Behind the front of a mist collector's cabinet, beside the door opening, a 1.2 mm sheet seat only 24.3 mm wide runs from the opening's edge to the side wall. A door latch hooks behind it and would bend it: design the part that takes this load, 600 a year for both sides. The latch's rubber-tipped pawl is 24 mm wide, turns about an axis 22 mm inside the opening and reaches 38 mm; it pulls toward the front with up to 175 N. In the same corner a hand lever of 10 mm rod swings outward and must be stopped before it hits the thin side wall. It arrives 19 mm above the latch axis, between 5 and 16 mm behind the seat.

The thin seat cannot take the latch alone. With 175 N acting 16 mm from the corner on a 24 mm width, it would see 175 × 16 / (24 × 1.44 / 6) = 486 MPa.

An angle in the corner solves both tasks. One leg backs the seat and bears the pawl; the other lies on the side wall and meets the lever. It is laser cut and bent from 2 mm galvanised DX51D, welded in and powder coated with the cabinet.

Both legs measure 24 mm. The first ends flush with the opening's edge within 0.3 mm, so nothing narrows the way in. The second covers the lever's whole width with 8 mm to spare. At 220 mm long, centred on the latch axis, the angle covers the pawl's 38 mm sweep up and down as well as the lever's landing place, and spreads the pull along the seat. It has no holes and fits either side.

The part in build123d (millimetres):

```python
"""Latch keeper. An angle behind the door's seat: it bears the pawl and stops the open clamp lever."""

from build123d import *

T2 = 2
KEEPER_L, KEEPER_LEG = 220, 24
FROM_X = (Align.MIN, Align.CENTER)


def flange(edge, toward, length, height, t, angle=90, leg=None):
    """A flange that starts at the middle of a sheet's edge; a negative angle folds it down."""
    axis = Axis((0, 0, 2 * t), (0, -1, 0)) if angle > 0 else Axis((0, 0, -t), (0, 1, 0))
    with BuildPart() as p:
        with BuildSketch(Plane.YZ):
            Rectangle(length, t, align=(Align.CENTER, Align.MIN))
        revolve(axis=axis, revolution_arc=abs(angle))
        add(Box(height - 2 * t, leg or length, t, align=(*FROM_X, Align.MIN), mode=Mode.PRIVATE).rotate(axis, abs(angle)))
    return Pos(*edge) * Rot(Z=toward) * p.part


with BuildPart() as p:
    Box(KEEPER_LEG - 2 * T2, KEEPER_L, T2, align=(Align.MAX, Align.CENTER, Align.MIN))
    add(flange((0, 0), 0, KEEPER_L, KEEPER_LEG, T2))

result = p.part
```
